Please design the disc that carries the films of a copper-polishing test wafer. It must fit SEMI M1 tools: diameter 300 ± 0.2 mm, thickness 0.775 ± 0.025 mm, plain back on a chuck. One notch, 1.00 to 1.25 mm deep with flanks at 89 to 95°, takes a 3 mm aligner pin, which must bear on the flanks.

A patterned film of radius 148 mm, concentric with the disc, lies on the front. Copper passes right through it and must be insulated from the disc. Once cured at 400 °C, the films and copper pull on the front with about 210 N/m; the disc must stay flat within 0.1 mm.

People lift it level by one edge, held across 70 mm, sometimes with a jerk. It slides in and out of carrier slots and sees vacuum, plasma and slurry. We need 5,000 a year.

SEMI M1 tools are built for single-crystal silicon, so the disc is sawn from a notched crystal with 0.06 mm of stock on faces and rim, then ground, lapped and polished.

Lifted by one edge, 128 g on a 146 mm lever gives 26 MPa across the grip, or 52 MPa with a jerk. I allow 100 MPa, and cut no grooves that would raise it.

The notch is 1.1 mm deep at 90°. Its R1 root is tighter than the pin, which bears on the flanks and clears the root by 0.21 mm. R0.8 shoulders blend it into the rim. All edges are rounded to 0.35 mm against chipping. At the notch, the flat front still reaches R148.55, outside the film.

Within the thickness, 0.5 µm of thermal oxide on the front insulates the copper. Compressed at an assumed 300 MPa, it pushes back with 150 N/m and cuts the bow from about 0.13 to 0.04 mm. The furnace grows the same oxide on the back, where it would cancel this push and leave the bow at 0.13 mm, so the back is stripped bare before the films go on.

CAD program (CadQuery, mm):

```python
"""Wafer. The finished silicon, with its back on z = 0 and its front toward +Z."""

from math import cos, radians, sin, sqrt
import cadquery as cq

DIAMETER = 300
THICKNESS = 0.775  # with the 0.5 um of thermal oxide that insulates the copper from the silicon
EDGE_R = 0.35
NOTCH_DEPTH = 1.1
NOTCH_R = 1  # at the root, which the aligner's 3 mm pin clears by 0.2
SHOULDER_R = 0.8  # where the notch meets the rim
RADIUS = DIAMETER / 2
NOTCH_Y = RADIUS - NOTCH_DEPTH + NOTCH_R  # centre of the root
flank = radians(45)

apex = NOTCH_Y - NOTCH_R / sin(flank)

# ends of the straight flank: tangent to the root, tangent to the shoulder
root_x, root_y = NOTCH_R * cos(flank), NOTCH_Y - NOTCH_R * sin(flank)
length = sqrt((RADIUS - SHOULDER_R) ** 2 - (apex * sin(flank) - SHOULDER_R) ** 2) - apex * cos(flank)
flank_x, flank_y = length * sin(flank), apex + length * cos(flank)

# where the shoulder runs into the rim, in line with the shoulder's centre
scale = RADIUS / (RADIUS - SHOULDER_R)
rim_x = (flank_x + SHOULDER_R * cos(flank)) * scale
rim_y = (flank_y - SHOULDER_R * sin(flank)) * scale

wafer = (
    cq.Workplane("XY")
    .moveTo(-root_x, root_y)
    .threePointArc((0, NOTCH_Y - NOTCH_R), (root_x, root_y))
    .lineTo(flank_x, flank_y)
    .tangentArcPoint((rim_x, rim_y), relative=False)
    .threePointArc((0, -RADIUS), (-rim_x, rim_y))
    .tangentArcPoint((-flank_x, flank_y), relative=False)
    .close()
    .extrude(THICKNESS)
    .faces("|Z")
    .edges()
    .fillet(EDGE_R)
)

result = wafer
```
